This is the moving rear part of a drone's right tail panel; it swings 20° each way. It fits a gap of 360 mm between two fixed ends. From the inboard end and the hinge axis, the trailing edge lies 42 mm aft at the root and 27 mm at the tip, and the tail is 9.7 and 6.8 mm thick at the hinge. The fixed skins end 3.5 mm ahead of the hinge, with a web about 6 mm ahead. A steel tube, 2 mm across and 354 mm long, runs along the hinge and turns on a wire. A 2 mm thick control horn stands out of the underside, 60 mm from the inboard end, its foot 3 to 15 mm aft of the hinge, and may bring 0.5 N m. Temperatures run from -10 to +40 °C, and 30 are needed a year.

A long, thin, hollow surface that tapers in two directions would need costly tooling for 30 a year. Sintered nylon gives it in one piece, with 0.8 mm walls to keep weight behind the hinge low.

It is 358.4 mm long, 0.8 mm short of each fixed end. The nose is rounded about the hinge and turns between the edges of the fixed skins, about 2 mm clear of the web at the root.

Holes of 2.2 mm through the solid places on the hinge line take the steel tube, which stiffens the surface. Nylon grows more than steel, so the holes are open at both ends: the tube can be bonded at one end and slide at the other.

For 7 mm at each end the nose is solid round the hinge. Behind it the ends stay open, and the powder leaves there. At the horn an 8 mm wide solid block, with a slot 2.2 mm wide, spreads the 0.5 N m into both skins.

The part in build123d (millimetres):

```python
"""Right ruddervator. x runs outboard, and the fixed inboard end is x = 40; y runs aft and z toward the underside, with the hinge axis at y = 102, z = 0."""

import math
from bisect import bisect
from collections import namedtuple
from build123d import *

ADD, CUT, KEEP = Mode.ADD, Mode.SUBTRACT, Mode.INTERSECT
X = Vector(1, 0, 0)
FAR = 2000  # reaches past any piece
GLUE = 0.1  # bond line
Panel = namedtuple("Panel", "rows camber thickness")  # rows: x, leading edge, trailing edge
Control = namedtuple("Control", "panel hinge link_x rod_slope servo cover screws blisters", defaults=[()])
SKIN = 0.8
FLAP_GAP = 0.8
FLAP_PLUG = 7
HINGE_TUBE = (2, 0.2)
HINGE_HOLE = HINGE_TUBE[0] + 2 * GLUE
TAIL_STUB = 40
TAIL_TIP_SEAM = 400
TAIL = Panel(((0, 0, 144), (100, 1, 144), (200, 6, 143), (320, 14, 137), (TAIL_TIP_SEAM, 31, 129), (440, 55, 122), (460, 80, 117), (468, 99, 113)), 0, 0.095)
HORN_THICK = 2
RUDDERVATOR = Control(TAIL, (102, 0), 99, 0, (23.5, 26.5, 8), ((59, 111), (32, 76)), ((64, 68), (106, 40)), ((65, 50), (90, 46)))


def about(middle, size):
    return middle - size / 2, middle + size / 2


def spaced(start, stop, step):
    count = max(math.ceil(abs(stop - start) / step), 2)
    return [start + (stop - start) * k / count for k in range(count + 1)]


def block(xs=(-FAR, FAR), ys=(-FAR, FAR), zs=(-FAR, FAR), mode=ADD, frame=Location()):
    low = (min(xs), min(ys), min(zs))
    add(frame * Solid.make_box(max(xs) - low[0], max(ys) - low[1], max(zs) - low[2], Plane(low)), mode=mode)


def boss(at, way, d, length, mode=ADD, frame=Location()):
    add(frame * Solid.make_cylinder(d / 2, length, Plane(at, z_dir=way)), mode=mode)


def hole(at, way, d, depth, frame=Location()):
    boss(at, way, d, depth, CUT, frame)


def handed(part, hand):
    """The piece as drawn, or its mirror image for the other side."""
    return part if hand > 0 else part.mirror(Plane.YZ)


def blend(rows, at):
    """The rows' values at a place, on curves that pass through them and never overshoot."""
    k = min(max(bisect([row[0] for row in rows], at) - 1, 0), len(rows) - 2)
    step = rows[k + 1][0] - rows[k][0]
    t = (at - rows[k][0]) / step
    values = []
    for column in range(1, len(rows[0])):
        rates = [(b[column] - a[column]) / (b[0] - a[0]) for a, b in zip(rows, rows[1:])]
        slopes = [rates[0], *(2 * p * q / (p + q) if p * q > 0 else 0 for p, q in zip(rates, rates[1:])), rates[-1]]
        values.append((1 + 2 * t) * (1 - t) ** 2 * rows[k][column] + t * t * (3 - 2 * t) * rows[k + 1][column]
                      + t * (1 - t) * step * ((1 - t) * slopes[k] - t * slopes[k + 1]))
    return values


def foil_point(panel, x, s, side, out):
    """A point at the share s of the chord, that far outside the skin's inner face."""
    nose, tail = blend(panel.rows, x)

    def inner(root):
        f = root * root
        half = 5 * panel.thickness * (0.2969 * root - 0.126 * f - 0.3516 * f ** 2 + 0.2843 * f ** 3 - 0.1036 * f ** 4)  # NACA four-digit
        return Vector(x, nose + SKIN, 0) + Vector(0, f, panel.camber * f * (1 - f) * (5.6 - 3.2 * f) + side * half) * (tail - nose - SKIN)

    along = (inner(s ** 0.5 + 1e-4) - inner(s ** 0.5 - 1e-4)).normalized()
    return inner(s ** 0.5) + Vector(0, -along.Z * (1 - s ** 4), along.Y) * side * out


def foil_share(panel, x, y, side, out):
    low, high = 0, 1
    for _ in range(30):
        middle = (low + high) / 2
        low, high = (middle, high) if foil_point(panel, x, middle, side, out).Y < y else (low, middle)
    return high


def foil_z(panel, x, y, side, out=SKIN):
    return foil_point(panel, x, foil_share(panel, x, y, side, out), side, out).Z


def flap_wire(control, x, wall, hand=1):
    """A round nose about the hinge, and the foil behind it."""
    (y, z), panel, out = control.hinge, control.panel, SKIN - wall
    end = blend(panel.rows, x)[1] - 16 * wall
    upper, lower = ([Vector(x, at, foil_z(panel, x, at, side, out)) for at in (y, (y + end) / 2, end)] for side in (1, -1))
    nose = Vector(x, y - 0.42 * (upper[0].Z - lower[0].Z + 2 * wall) + wall, z)
    return Wire([Edge.make_three_point_arc(lower[0], nose, upper[0]), Edge.make_three_point_arc(*upper),
                 Edge.make_line(upper[-1], lower[-1]), Edge.make_three_point_arc(*lower[::-1])])


hand = 1
control = RUDDERVATOR
x0 = TAIL_STUB + FLAP_GAP
x1 = TAIL_TIP_SEAM - FLAP_GAP
hand = hand
lug = 0
tongue = 0

y, z = control.hinge
stations = spaced(x0, x1, 60)
with BuildPart() as room:
    add(Solid.make_loft([flap_wire(control, x, SKIN) for x in (x0 - 1, *stations[1:-1], x1 + 1)]))
    for xs in ((x0 - 2, x0 + FLAP_PLUG), (x1 - FLAP_PLUG - lug, x1 + 2)):
        block(xs, (0, y + (10 if lug else 4)), mode=CUT)
    if tongue:
        block((x0 - 2, x0 + 4), (y + 11, y + 29), mode=CUT)
    if x0 < control.link_x < x1:
        block(about(control.link_x + HORN_THICK / 2, 8), (0, y + 18), mode=CUT)
with BuildPart() as flap:
    add(Solid.make_loft([flap_wire(control, x, 0) for x in stations]))
    add(room.part, mode=CUT)
    if tongue:
        with BuildPart():
            add(Solid.make_loft([flap_wire(control, x, SKIN + GLUE) for x in (x0 - tongue, x0 + 1)]))
            block(ys=(y + 12, y + 28), mode=KEEP)
    hole((x0 - 1, y, z), X, HINGE_HOLE, x1 - x0 + 2)
    if lug:
        block((x1 - lug, x1 + 1), (0, y + 8.5), mode=CUT)
    if x0 < control.link_x < x1:
        block(about(control.link_x + HORN_THICK / 2, HORN_THICK + 2 * GLUE), (y + 3 - GLUE, y + 15 + GLUE), (z - 1.5, FAR), CUT)

result = handed(flap.part, hand)
```
